A rod in a hand rivet setter pulls this case back, and the case closes three jaws on the rivet's mandrel. Take its front face as datum, with distances running back.

The jaws' backs are sectors of a cone, 12 degrees to the axis and 7 mm across at the datum. They slide along it as they open. On the largest mandrel they bear from 0.7 to 9.5 mm; fully open, their wide end is 11.5 mm across and the cone must reach 10.6 mm.

The rod's end has an M13 x 1 thread, 15.5 mm long, up to a 15.5 mm collar that meets the case at 31.5 mm. The case slides in a 17.2 mm bore, which ends in a 45 degree taper down to 11 mm, where the case stops against a flat floor.

The pull is 7 kN. To change jaws, users unscrew the case with a 15 mm spanner, reaching only its front 16 mm; it is tightened to 10 N m. Yearly need: 10,000.

The jaws slide under load on the cone, so it must be hard, while the wall round it must not crack. Case-hardened 16MnCr5 gives both. The case is turned, taper bored and tapped, its flats are milled, and the cone is ground after hardening. It is blackened.

An outside of 17 mm leaves 0.1 mm a side in the bore. The nose is chamfered at 45 degrees to 10 mm, so its flat face reaches the floor.

The cone runs from 7 to 12 mm across and is 11.8 mm deep, past the jaws' furthest place. Without friction the jaws put a hoop pull of 7000 / tan 12° / 2π = 5.2 kN on the wall. At the flats about 24 mm² carry it, so some 220 MPa.

The two flats, 15 mm apart, cover the front 11 mm, within the spanner's reach. The thread is tapped 18 mm deep, so the case seats on the collar before the rod's end can bottom.

The part in CadQuery (millimetres):

```python
"""Jaw case."""

from math import radians, tan
import cadquery as cq

CASE_D, CASE_L, CASE_MOUTH, CASE_NOSE_D, CONE = 17, 31.5, 7, 10, 12
CASE_THREAD = 13
CASE_TAP_L = 18
CASE_FLATS = 15
CASE_FLAT_L = 11
FINE = 1


def turned(profile):
    """A solid of revolution about z, from (radius, z) corners."""
    return cq.Workplane("XZ").polyline(profile).close().revolve(360, (0, 0, 0), (0, 1, 0))


CASE_BORE = CASE_THREAD - FINE
CASE_OUTSIDE = [(CASE_NOSE_D / 2, 0), (CASE_D / 2, (CASE_D - CASE_NOSE_D) / 2), (CASE_D / 2, CASE_L)]
CASE_CONE = [(CASE_BORE / 2, (CASE_BORE - CASE_MOUTH) / 2 / tan(radians(CONE))), (CASE_MOUTH / 2, 0)]

start = CASE_L - CASE_TAP_L
case = turned([*CASE_OUTSIDE, (CASE_THREAD / 2, CASE_L), (CASE_THREAD / 2, start), (CASE_BORE / 2, start), *CASE_CONE])
flats = (
    cq.Workplane("XY")
    .pushPoints([((CASE_FLATS + CASE_D) / 2, 0), (-(CASE_FLATS + CASE_D) / 2, 0)])
    .rect(CASE_D, CASE_D)
    .extrude(CASE_FLAT_L)
)

result = case.cut(flats)
```
